Two headlights sit in the nose of a small racing drone, and each needs a holder that fixes its lamp to an aluminium bracket 7 mm thick. The bracket has an M14 x 1 thread right through, in a ring 21.2 mm across. The 1 W lamp has a lens 11.1 mm in diameter and 3 mm thick, with a sleeved driver 5.6 mm in diameter and 8.5 mm long behind it. The nose takes knocks from grass and gates, and 3,000 holders are needed a year.

Everything here is round about one axis, so the holder is turned from 6061-T6 bar and anodised black. Metal also leads the lamp's heat into the bracket.

The shank is 7 mm long and ends flush with the bracket's back. Behind the rim it is relieved to 12.6 mm for 2 mm, so the thread can run out and the rim seats flat. The rim is 18.4 mm across, which covers the thread and stays inside the 21.2 mm ring. In front it slopes to 13.4 mm, leaving a 1.1 mm wall round the lamp.

The lamp is glued into an 11.2 mm seat 2.8 mm deep, so its 3 mm lens stands 0.2 mm proud. A 6 mm bore passes the driver. The bezel has no flats: it is turned in by hand with thread lock.

The part in CadQuery (millimetres):

```python
"""Headlight bezel."""

import cadquery as cq

BEZEL_D, BEZEL_NOSE, BEZEL_H, BEZEL_RIM = 18.4, 13.4, 3.5, 1.2
BEZEL_THREAD = 14
BEZEL_SHANK = 7
BEZEL_NECK = 12.6
BEZEL_RELIEF = 2
BEZEL_LEAD = 0.7
LAMP_SEAT = 11.2
LAMP_FLOOR = 0.7
LAMP_WAY = 6


def turned(profile):
    """A body of revolution about z from (radius, z) corners."""
    return cq.Workplane("XZ").polyline(profile).close().revolve(360, (0, 0, 0), (0, 1, 0))


rim, thread, neck = BEZEL_D / 2, BEZEL_THREAD / 2, BEZEL_NECK / 2
bezel = (
    turned([
        (0, BEZEL_H),
        (BEZEL_NOSE / 2, BEZEL_H),
        (rim, BEZEL_RIM),
        (rim, 0),
        (neck, 0),
        (neck, -BEZEL_RELIEF),
        (thread, -BEZEL_RELIEF),
        (thread, BEZEL_LEAD - BEZEL_SHANK),
        (thread - BEZEL_LEAD, -BEZEL_SHANK),
        (0, -BEZEL_SHANK),
    ])
    .faces(">Z")
    .workplane(origin=(0, 0, BEZEL_H))
    .cboreHole(LAMP_WAY, LAMP_SEAT, BEZEL_H - LAMP_FLOOR)
)

result = bezel
```
